- It sits between a steering bearing and the turntable below it, which turns with the drive wheel, and keeps the two on one axis.
- Above: the bearing's inner ring, bore 90 mm, outer diameter 147.5. The outer ring around it stands still, and its lower face is level with the inner ring's.
- Below: a turntable 10 mm thick with a 90.15 mm hole. It reaches out under the outer ring and must stay at least 4 mm clear of it.
- Twelve M8 screws on a 112 mm circle, the first at 15°, pass through all three.
- Cables come up through a 76 mm opening underneath.
- Load: 8.4 kN downward on the wheel, and 3.5 kN sideways in braking.
- 40 a year; dry, some grease.

Two bores have to share an axis, with a gap between their faces. A flanged ring with a spigot on each side does both. It is turned from C45: upper spigot, flange and bore in one set-up, lower spigot in a second. It is then drilled and blackened.

Both spigots are 89.94 mm in diameter and 4 mm high, 0.06 mm under the bearing's bore, and have a chamfer to lead them in. Braking presses one with 3.5 kN over about 90 x 3.5 mm, only 11 MPa, so the screws need not locate anything.

The flange is 6 mm thick, which holds the turntable 6 mm below the standing ring. Its 134 mm diameter stays within the inner ring and leaves 6.5 mm outside the 9 mm screw holes. The bore is 76 mm, in line with the opening below. Between the two, the turntable's wider hole leaves a groove 6 mm high and 7 mm deep, so the cables can touch the bore's lower edge. Both edges of the bore are drawn sharp, and must be rounded by 1 mm in turning.

The model, in CadQuery:

```python
"""Pilot ring. It centres the turntable on the slewing ring, and keeps it clear of the outer ring."""

import cadquery as cq

SLEW_BORE = 90
PILOT_D = 134
PILOT_T = 6
PILOT_SPIGOT_H = 4
PILOT_BORE = 76
CLEAR = {3: 3.4, 4: 4.5, 5: 5.5, 6: 6.6, 8: 9, 10: 11, 12: 13.5, 16: 17.5}  # ISO 273 clearance holes

INNER_SCREWS = (112 / 2, 15, 360, 12)  # radius, start angle, sweep, count

PILOT_FIT = SLEW_BORE - 0.06

spigot, top = PILOT_FIT / 2, PILOT_T + PILOT_SPIGOT_H
half = [(PILOT_BORE / 2, top), (spigot - 0.5, top), (spigot, top - 0.5), (spigot, PILOT_T), (PILOT_D / 2, PILOT_T)]
ring = (
    cq.Workplane("XZ")
    .polyline(half + [(r, PILOT_T - z) for r, z in reversed(half)])
    .close()
    .revolve(360, (0, 0), (0, 1))
    .copyWorkplane(cq.Workplane("XY", origin=(0, 0, top)))
    .polarArray(*INNER_SCREWS)
    .hole(CLEAR[8])
)

result = ring
```
